This part closes the front of a robot joint, holds its output bearing and offers the face that the limb bolts to. Depths run rearward from that face.

- Bearing: outer ring 46 across, at 0.8 to 5.8. Its inner ring, 40.2 across, must run free.
- Ring gear: a nose 46 across starts at 6.0 and must be concentric with the bearing.
- Housing: its face, 60 across, lies at 5.5, with a recess 49 across and 2.7 deep. On a 54 circle it has eight M3 threads, every 45° from 0°, and four 2.5 mm pins, every 90° from 67.5°, standing 2.5 proud.
- Limb: M3 screws at the other 16 places of a 15° division on that circle.

Nothing may stand above the limb's face. In assembly the part passes over a 42 mm flange. It takes 2.2 kN forward from the bearing and 50 N m between limb and housing. We need 1,500 a year, in dry indoor use.

The bearing pushes forward on a narrow ledge, and the limb pulls on short threads, so I choose 7075-T6, turned from tube, drilled and tapped, then anodised.

The ledge is 0.8 thick with a 44 bore, which clears the 42 flange by 1 mm a side. At 2.2 kN it bends to about 93 MPa. Behind it one 46 bore runs on to depth 8.0, through a spigot 48.6 across. Bearing and gear share that bore, so they share a centre.

Low-head M3 screws sit in pockets 5.8 wide and 2.1 deep, which leaves 3.4 under the heads. A closed pocket would have a wall of only 0.1 at the rim, so each is milled open to the outside. Sixteen threads go right through for the limb. Four blind reamed holes of 2.53 take the housing's pins; at 50 N m each carries 50/(4 x 0.027) = 463 N.

CAD program (CadQuery, mm):

```python
"""Front ring."""

import math
import cadquery as cq

OD = 60
EDGE, LEAD = 0.15, 0.3  # broken edge, lead-in chamfer
MAIN_OD = 46
RING_T, LIP_T, LIP_D = 5.5, 0.8, 44
SPIGOT_D, SPIGOT_L = 48.6, 2.5  # its bore takes both the main bearing and the ring gear's nose; its outside is free
RING_PCD, RING_PLACES, RING_SCREWS = 54, 24, 8
RING_SCREW_D = 3
RING_SCREW_HOLE = 3.4
POCKET_W, POCKET_DEPTH, POCKET_CORNER = 5.8, 2.1, 0.6
KEY_D = 2.5
KEYS = 4
DOWEL_ANGLE = 67.5
DOWEL_FREE = KEY_D + 0.03
DOWEL_PROUD = 2.5


def polar(r, angle):
    return r * math.cos(math.radians(angle)), r * math.sin(math.radians(angle))


def around(count, first=0):
    return [first + 360 * k / count for k in range(count)]


def broken(*corners):
    """A half section as (radius, z) points, from corners (diameter, z) or (diameter, z, chamfer)."""
    spots, points = [(c[0] / 2, c[1]) for c in corners], []
    for k, (corner, spot) in enumerate(zip(corners, spots)):
        if len(corner) == 2:
            points.append(spot)
            continue
        for other in (spots[k - 1], spots[(k + 1) % len(spots)]):
            share = corner[2] / math.dist(spot, other)
            points.append((spot[0] + (other[0] - spot[0]) * share, spot[1] + (other[1] - spot[1]) * share))
    return points


def turned(points):
    """A turned piece, from its half section."""
    return cq.Workplane("XZ").polyline(points).close().revolve(360, (0, 0), (0, 1))


def drilled(d, depth, mouth=0.2):
    """A blind hole with a chamfered mouth and the drill's point, from z = 0 toward +z."""
    return turned([(0, 0), (d / 2 + mouth, 0), (d / 2, mouth), (d / 2, depth), (0, depth + 0.3 * d)])


def reamed(d, depth):
    """A blind dowel hole, drilled on past the reamer."""
    return drilled(d, depth + 0.5, 0.1)


FRONT_RING = broken((LIP_D, 0, EDGE), (OD, 0, LEAD), (OD, RING_T, EDGE), (SPIGOT_D, RING_T), (SPIGOT_D, RING_T + SPIGOT_L, LEAD),
                    (MAIN_OD, RING_T + SPIGOT_L, LEAD), (MAIN_OD, LIP_T), (LIP_D, LIP_T))
RING_SCREW_ANGLES = around(RING_SCREWS)
MOUNT_ANGLES = [a for a in around(RING_PLACES) if a not in RING_SCREW_ANGLES]
DOWEL_ANGLES = around(KEYS, DOWEL_ANGLE)
DOWEL_FREE_DEPTH = DOWEL_PROUD + 0.5
CORNER_CENTRE = (math.sqrt((OD / 2 - POCKET_CORNER) ** 2 - (POCKET_W / 2 + POCKET_CORNER) ** 2), POCKET_W / 2 + POCKET_CORNER)
CORNER_END = tuple(v * OD / (OD - 2 * POCKET_CORNER) for v in CORNER_CENTRE)


def head_pocket():
    """The pocket for a screw's head on +x: open to the rim, into which its walls are rounded."""
    return (
        cq.Workplane("XY")
        .moveTo(RING_PCD / 2 - POCKET_W / 2, 0)
        .radiusArc((RING_PCD / 2, POCKET_W / 2), POCKET_W / 2)
        .lineTo(CORNER_CENTRE[0], POCKET_W / 2)
        .radiusArc(CORNER_END, -POCKET_CORNER)
        .lineTo(OD / 2 + 1, CORNER_END[1])
        .lineTo(OD / 2 + 1, 0)
        .mirrorX()
        .extrude(POCKET_DEPTH)
    )


def pocket_chamfer():
    wide = POCKET_W + 2 * EDGE
    return (
        cq.Workplane("XY")
        .slot2D(POCKET_W + wide, wide)
        .workplane(offset=EDGE)
        .slot2D(2 * POCKET_W, POCKET_W)
        .loft(ruled=True)
    )


pocket = head_pocket().val()
pockets = cq.Workplane("XY").polarArray(0, 0, 360, RING_SCREWS).eachpoint(lambda loc: pocket.moved(loc), True)

mouth = pocket_chamfer().val()
mouths = (
    cq.Workplane("XY")
    .polarArray(RING_PCD / 2 + POCKET_W / 2, 0, 360, RING_SCREWS)
    .eachpoint(lambda loc: mouth.moved(loc), True)
)

screw_holes = (
    cq.Workplane("XY")
    .polarArray(RING_PCD / 2, 0, 360, RING_SCREWS)
    .circle(RING_SCREW_HOLE / 2)
    .extrude(RING_T + 1)
)

# M3 mounting threads
thread = drilled(RING_SCREW_D, RING_T + 1, LEAD).val()
threads = (
    cq.Workplane("XY")
    .pushPoints([polar(RING_PCD / 2, a) for a in MOUNT_ANGLES])
    .eachpoint(lambda loc: thread.moved(loc), True)
)

dowel = reamed(DOWEL_FREE, DOWEL_FREE_DEPTH).rotate((0, 0, 0), (1, 0, 0), 180).translate((0, 0, RING_T)).val()
dowels = (
    cq.Workplane("XY")
    .pushPoints([polar(RING_PCD / 2, a) for a in DOWEL_ANGLES])
    .eachpoint(lambda loc: dowel.moved(loc), True)
)

result = turned(FRONT_RING).cut(pockets).cut(mouths).cut(screw_holes).cut(threads).cut(dowels)
```
